The payload plate of a rate table hangs below its axis, and weights stacked above the axis have to offset about 43 kg mm, in steps small enough to correct a 2 kg test unit that sits some 9 mm too high or too low. They stand on two cheeks, each with a top face 14 x 90 mm, 35 mm above the axis, and two M5 threads 72 mm apart; nothing may overhang the 14 mm width or reach beyond 115 mm from the axis. The top of a stack should also show the frame's zero position against a line on its neighbour; each table takes six, so 240 are needed a year, indoors.

Equal bars in pairs, one on each cheek, give the steps. I take 12.7 mm square brass bar, which stays inside the 14 mm cheek, and saw it to 100 mm. Each bar weighs 0.13 kg.

Three layers put 0.79 kg at a mean height of 54 mm: 43 kg mm, as asked. Removing the top pair changes that by 0.264 x 66.8 = 17.6 kg mm, which is 2 kg moved by 8.8 mm. The top corner of the stack is 89 mm from the axis, so a fourth layer also fits, with longer screws.

In aluminium it would take seven layers, which end 124 mm above the axis, past the 115 mm limit. C360 drills cleanly and needs no coating. Two 5.5 mm holes take M5 screws through the whole stack. A shallow line, 1.6 wide and 0.3 deep, crosses the middle of every bar, so whichever lies on top shows zero.

The part in build123d (millimetres):

```python
"""Balance weight."""

from build123d import *

METRIC = {2.5: (0.45, 2.05, 2.9, 5.5), 3: (0.5, 2.5, 3.4, 6.5), 4: (0.7, 3.3, 4.5, 8), 5: (0.8, 4.2, 5.5, 10),
          6: (1, 5, 6.6, 11), 8: (1.25, 6.8, 9, 15), 12: (1.5, 10.5, 13.5, 20), 16: (1.5, 14.5, 17.5, 26)}
MARK = (1.6, 0.3)               # width and depth of engraved zero marks
BALANCE_BAR = 12.7
BALANCE_L = 100
BALANCE_PITCH = 72
UP, DOWN = (Align.CENTER, Align.CENTER, Align.MIN), (Align.CENTER, Align.CENTER, Align.MAX)


def two(x, y=0):
    return [(x, y), (-x, -y)]


BALANCE_HOLES = two(0, BALANCE_PITCH / 2)


def level(z):
    return Plane.XY.offset(z)


def bore(face, points, d, depth, lead_in=0):
    """Plain holes, down from a face."""
    with Locations(face), Locations(*points):
        Cylinder(d / 2, depth, align=DOWN, mode=Mode.SUBTRACT)
        if lead_in:
            Cone(d / 2, d / 2 + lead_in, lead_in, align=DOWN, mode=Mode.SUBTRACT)


def clearance(face, points, size, depth, sunk=0):
    bore(face, points, METRIC[size][2], depth)
    if sunk:
        bore(face, points, METRIC[size][3], sunk)


def mark(face, start, end):
    """An engraved line along a face's x."""
    with BuildSketch(face) as line:
        SlotCenterPoint(((start + end) / 2, 0), (end, 0), MARK[0])
    return line.sketch


BALANCE_MARK = (1 - BALANCE_BAR / 2, BALANCE_BAR / 2 - 1)

with BuildPart() as weight:
    Box(BALANCE_BAR, BALANCE_L, BALANCE_BAR, align=UP)
    clearance(level(BALANCE_BAR), BALANCE_HOLES, 5, BALANCE_BAR)
    extrude(mark(level(BALANCE_BAR), *BALANCE_MARK), -MARK[1], mode=Mode.SUBTRACT)

result = weight.part
```
